Between a folding drone arm and its bracket there is a gap above and below that has to be filled with something that slides but also holds. Each aircraft has eight such places, so 16,000 a year.

The bracket's inner faces are 42 mm apart and the arm's end is 39.8 mm high, both flat, painted or anodised aluminium. A 7.95 mm vertical pin passes through. On the arm, a shoulder rises 13 mm from the pin's axis; the flat ends 9 mm from the axis on one side and 10 mm on another.

Springs squeeze the joint all its life, with about 1.5 kN reaching these faces. In flight, rotor lift also rocks the arm with up to 209 N m, shared between the pin and these faces. Friction at the two gaps of one hinge must hold the folded arm against 4 N m. The arm is folded by hand a few times a day, in rain and chemical spray.

This piece bears a lasting squeeze, so creep decides the material: a soft plastic would thin and let the springs relax. Phenolic laminate keeps its thickness and needs no grease. It is punched from 1 mm sheet, with no forming; a laser would char its edges and give off phenol and formaldehyde.

Two 1 mm rings in 2.2 mm of total gap leave 0.2 mm for assembly, which the springs close. The outside diameter is 24 mm, so the ring clears the arm's shoulder by 1 mm. The 8.3 mm bore is free on the pin.

The ring overhangs the arm's flat a little, leaving about 348 mm² in contact: 1,500 / 348 = 4.3 MPa. With an assumed friction of 0.2 and a mean radius of 8.4 mm, two rings hold 2 x 0.2 x 1,500 x 0.0084 = 5.0 N m. Wet friction, and the extra pressure at the ring's edge in flight, are still to be tested.

The part in FreeCAD (millimetres):

```python
"""Hinge spacer."""

import FreeCAD as App
import Part
from FreeCAD import Vector

SPACER_T = 1
SPACER_D = 24

outer = SPACER_D
bore = 8.3

piece = Part.makeCylinder(outer / 2, SPACER_T)
piece = piece.cut(Part.makeCylinder(bore / 2, SPACER_T))

result = piece
Part.show(result)
```
